When a small robot car meets the side board of its track, this part touches the board and rolls along it, so that the nose is pushed round.

- It lies flat on the pointed nose, its axis 13 mm behind the tip. It must reach 5 to 10 mm past the tip.
- The nose is 12 mm wide at the axis and widens by 0.7 mm for each millimetre further back.
- It turns on a fixed brass sleeve, 6 mm outside and 6 mm long, clamped between two 9 mm washers.
- Bumps of 80 N from the front; rolling at up to 0.37 m/s.
- No lubrication, dry rooms, children's hands.
- 50 a year.

A disc 40 mm across leads the tip by 7 mm and also stands out past both flanks of the nose near the tip, so a board met at a steep angle touches it first. At 0.37 m/s it turns at about 177 rpm, slow enough for wood to run dry on brass.

Beech is hard and close-grained. The chamfers leave 4.9 mm of the bore to bear on the sleeve, so an 80 N bump presses it by 80 / (6 x 4.9) = 2.7 MPa, well within what it bears.

The thickness follows from the sleeve: 5.5 mm on a length of 6 leaves 0.5 mm of end play when the washers are clamped tight. The bore is 6.4 mm, so it still turns if the wood dries and the bore shrinks a little with it.

Both rims are rounded to 1 mm, for the hands and so that they do not chip. The blank is therefore turned over once on the router. Small chamfers clear the mouths of the bore.

The part in CadQuery (millimetres):

```python
"""Roller."""

import cadquery as cq

ROLLER_D = 40
ROLLER_T = 5.5
PIVOT_BORE = 6.4
WHEEL_EDGE_R = 1
LEAD_IN = 0.3

roller = (
    cq.Workplane("XY")
    .circle(ROLLER_D / 2)
    .extrude(ROLLER_T)
    .edges("%CIRCLE")
    .fillet(WHEEL_EDGE_R)
    .cut(cq.Workplane("XY").circle(PIVOT_BORE / 2).extrude(ROLLER_T))
)

# The two mouths of a bore.
result = (
    roller.faces("<Z or >Z")
    .edges(cq.selectors.RadiusNthSelector(0))
    .chamfer(LEAD_IN)
)
```
